- Closes the electronics bay of a robot arm's shoulder. Technicians open it on site.
- Datum: centre of the housing's open face. This face is cut at 22° across a barrel of 104 mm diameter, so it is an oval of 104 × 112.
- The housing's wall is 4 mm at the face; the bore inside is left as cast.
- Two M3 threads in the face at x = ±47.5 on the short axis, each in a pad that reaches 8 mm in from the outside and is 10 mm wide.
- A soft seal lies on the face and must end up 2 mm thick.
- Inside, plugs and leads rise to 31 mm above the datum along the barrel's axis, within 33 mm of it.
- The cap must not stand out beyond the barrel's diameter.
- Loads: knocks, and the seal's pressure. 100 a year.

The leads need 31 mm of height, so the cap is a dome whose crown lies 35 mm above the datum. Its wall is 2.5 mm at the rim. I print it in black PA12 powder: the slanted rim, wells and bosses would need a costly mould for 100 a year.

Two lands, 2 mm high, stand on the housing at the screws. They set the seal's thickness as long as the screws are turned to no more than 0.3 N m. That is about 500 N a screw, or 34 MPa on a land's 15 mm²; PA12 yields at about 48 MPa, so a screw turned much harder crushes its land.

A thin rim enters the bore by about 3.3 mm and guides the cap on; the screws, with 0.2 mm of play each way in their holes, then locate it. The rim has 0.8 mm of play each way, because the bore is a cast surface, and it is interrupted for 18 mm at each screw pad.

The M3 heads sit 7 mm above the face. A closed 6 mm well at x = 47.5 would leave at most 1.5 mm of wall, so each well is open to the side, where a key also reaches it easily.

The model, in CadQuery:

```python
"""Shoulder cap. The barrel's axis is y, and the cap looks toward -y; the datum, the centre of the housing's open face, lies at y = -34."""

import math
import cadquery as cq

D, SLANT, CROWN = 104, 34, 69
CLEARANCE, COUNTERBORE = 3.4, 6  # M3
CAST_WALL, CAP_WALL, CAP_SLANT = 4, 2.5, 22
GASKET = 2
CAP_ROWS = [(0, 1, 1), (0.5, 0.55, 0.96), (0.88, 0.2, 0.84), (1, 0.1, 0.66)]  # the dome: share of its height, of the slant and of the radius
CAP_BOSS = (8, 7)
CAP_LAND = 5.5
CAP_SCREW_IN = 4.5
CAP_PILOT, CAP_PILOT_PLAY = (1.6, 5.5), 0.8  # its rim enters the cored bore


def slant_frame(y, angle):
    """A plane across the barrel's axis at y, leaning by the angle and looking out."""
    a = math.radians(angle)
    return cq.Plane(origin=(0, y, 0), xDir=(1, 0, 0), normal=(0, -math.cos(a), -math.sin(a)))


def slant_ring(outer, inner, frame, length):
    """A ring round the barrel's axis, by its radii, as the slanted face cuts it, drawn out along y."""
    stretch = 1 / math.cos(math.radians(CAP_SLANT))
    outside = frame.ellipse(outer, outer * stretch).val()
    inside = frame.ellipse(inner, inner * stretch).val()
    return cq.Workplane(obj=cq.Solid.extrudeLinear(outside, [inside], cq.Vector(0, length, 0)))


def dome(wall):
    sections, rim = [], SLANT + GASKET / math.cos(math.radians(CAP_SLANT))
    for height, lean, spread in CAP_ROWS:
        r = D / 2 * spread - wall * (1 - 0.6 * height**3)
        y = wall * height**3 - rim - (CROWN - rim) * height
        section = cq.Workplane(slant_frame(y, CAP_SLANT * lean))
        sections.append(section.ellipse(r, r / math.cos(math.radians(CAP_SLANT * lean))).val())
    return cq.Workplane(obj=cq.Solid.makeLoft(sections))


slant, r, pilot_r = slant_frame(-SLANT, CAP_SLANT), D / 2, D / 2 - CAST_WALL - CAP_PILOT_PLAY
rim = cq.Workplane(slant).workplane(offset=GASKET)
cap_screws = [(-(r - CAP_SCREW_IN), 0), (r - CAP_SCREW_IN, 0)]

# the hollow, less two bosses
bosses = cq.Workplane(slant).pushPoints(cap_screws).circle(CAP_BOSS[0] / 2).extrude(CROWN)
cap = dome(0).cut(dome(CAP_WALL).cut(bosses))

cap = cap.union(slant_ring(r - 1.5, pilot_r - CAP_PILOT[0], rim, -2))
pilot = slant_ring(pilot_r, pilot_r - CAP_PILOT[0], rim, CAP_PILOT[1]).cut(
    cq.Workplane(slant).box(2 * r, 18, 2 * CAP_PILOT[1])
)
cap = cap.union(pilot)
cap = cap.union(cq.Workplane(slant).pushPoints(cap_screws).circle(CAP_LAND / 2).extrude(GASKET))

cap = cap.cut(cq.Workplane(slant).pushPoints(cap_screws).circle(CLEARANCE / 2).extrude(CROWN))
seat = cq.Workplane(slant).workplane(offset=CAP_BOSS[1])
cap = cap.cut(seat.pushPoints(cap_screws).circle(COUNTERBORE / 2).extrude(CROWN - CAP_BOSS[1]))
# each screw's well is open to the side
cap = cap.cut(
    seat.pushPoints([(-(r - CAP_SCREW_IN / 2), 0), (r - CAP_SCREW_IN / 2, 0)])
    .rect(CAP_SCREW_IN, COUNTERBORE)
    .extrude(CROWN - CAP_BOSS[1])
)

result = cap
```
